At each deck corner of a 43 kg drone, a level arm beam passes over an upright post, and the joint below the beam needs stiffening. The datum is the point where the post's outermost edge meets the underside of the beam: from there the beam's 30 mm wide underside runs outward, free for 137 mm, and the post's edge runs 103 mm down. Across two of the four posts runs a flat bar, screwed on later, from 47 to 69 mm below the beam; it stands 0.8 mm off the post's face and ends 2 mm short of that edge. Full thrust lifts the beam with 222 N, 457 mm out from the datum. Four go into each craft, 480 a year, and they stay outdoors.

The load lies in one upright plane through beam and post, so a flat plate in that plane is enough. I laser cut it from 4 mm 6061-T6, which welds to the tubes, and tumble it so that the coat holds on its edges.

At the post the beam bends with 222 N × 457 mm = 101 N m. The plate reaches 110 mm out, and at its toe the lever is down to 347 mm and the moment to 77 N m. The bare beam therefore starts where the bending is a quarter lower. On the post it reaches down 42 mm, and the bar sets that limit. With a leg of 65 mm, the plate's last 18 mm would pass the bar's end only 0.3 mm away, and a weld bead there would hold the bar off its seat. At 42 mm the plate ends 5 mm above the bar, which leaves room for the bead round its toe. All four are alike, though the bar crosses only two of the posts.

The free edge is a hollow arc. It takes metal out of the middle and lets the plate grow slender toward its ends, so that stiffness doesn't jump there. Both toes end 2 mm high, since a feather edge would burn away under the torch.

The part in OpenSCAD (millimetres):

```openscad
// Gusset. x runs out along the beam and y down the post; the datum is at (0, 0, 2), in the middle of the plate's thickness.

$fn = 360;

// on the post, plate and weld end above the bar
GUSSET_T = 4;
GUSSET_L = 110;
GUSSET_H = 42;
GUSSET_TOE = 2;
GUSSET_WAIST = [45, 18];

// centre of the circle through three points
function arc_centre(a, b, c) =
    let (d = 2 * (a.x * (b.y - c.y) + b.x * (c.y - a.y) + c.x * (a.y - b.y)))
    [
        (a * a) * (b.y - c.y) + (b * b) * (c.y - a.y) + (c * c) * (a.y - b.y),
        (a * a) * (c.x - b.x) + (b * b) * (a.x - c.x) + (c * c) * (b.x - a.x)
    ] / d;

// points between a and c on the arc through b, without its ends;
// the arc lies below its centre
function arc_points(a, b, c) =
    let (
        m = arc_centre(a, b, c),
        r = norm(a - m),
        from = atan2(a.y - m.y, a.x - m.x),
        to = atan2(c.y - m.y, c.x - m.x),
        n = ceil($fn * abs(to - from) / 360)
    )
    [for (i = [1 : n - 1])
        let (t = from + (to - from) * i / n)
        m + r * [cos(t), sin(t)]];

module gusset() {
    linear_extrude(height = GUSSET_T)
        polygon(concat(
            [
                [GUSSET_L, GUSSET_TOE],
                [GUSSET_L, 0],
                [0, 0],
                [0, GUSSET_H],
                [GUSSET_TOE, GUSSET_H]
            ],
            arc_points([GUSSET_TOE, GUSSET_H], GUSSET_WAIST, [GUSSET_L, GUSSET_TOE])
        ));
}

gusset();
```
